A cooker's cradle hangs between two columns on 25 mm shafts. In the left column the bearing sits behind a wall only 1.2 mm thick, and that wall needs backing.

- Datum: the shaft's axis, on the wall's inside face.
- The flange bearing is 95 mm wide over its ears and 60 mm high. Two M8 studs, 37.5 mm to each side of the axis, hold it.
- Cables leave the hollow shaft and turn down. They are tied 62 mm below the axis, on an adhesive foot 19 mm square that needs a flat, firm face.
- Room: 80 mm up and to each side, 75 mm down to the switchgear's plate.
- Load: up to 260 N on the shaft, mostly downward, turning slowly through 120°.
- Warm, dry inside of the column.
- 1,200 a year.

The load is modest, but a 1.2 mm wall gives a stud almost nothing to be welded into and would flex with every tilt. A 4 mm plate welded behind it brings the thickness at the studs to 5.2 mm and carries the load into a wider piece of wall.

It is cut flat by laser from stainless steel 304, which welds to the column without trouble. At 110 mm wide it reaches 7.5 mm past each of the bearing's ears. It rises 45 mm above the axis, 15 mm past the bearing.

Below the axis it goes on to 74 mm. That longer end gives the cable tie's foot a flat seat, so no separate bracket is needed. The centre hole is 28 mm, leaving 1.5 mm around the shaft, and the stud holes are 8.1 mm for a close fit before welding.

The model, in build123d:

```python
"""Bearing plate."""

from build123d import *

HEAVY = 4
STUD_HOLE = {6: 6.1, 8: 8.1}  # for welded studs
TRUNNION_D = 25
BEARING_BOLTS = [(-37.5, 0), (37.5, 0)]
TIE_AT = 62


def pierce(plane, points, d, depth=6):
    """Round holes that reach depth to both sides of the plane."""
    with BuildSketch(plane) as holes:
        with Locations(*points):
            Circle(d / 2)
    extrude(holes.sketch, depth, both=True, mode=Mode.SUBTRACT)


width = 110
below = TIE_AT + 12
above = 45

with BuildPart() as plate:
    with BuildSketch():
        with Locations((0, (above - below) / 2)):
            RectangleRounded(width, above + below, 8)
    extrude(amount=HEAVY)
    pierce(Plane.XY, [(0, 0)], TRUNNION_D + 3)
    pierce(Plane.XY, BEARING_BOLTS, STUD_HOLE[8])

result = plate.part
```
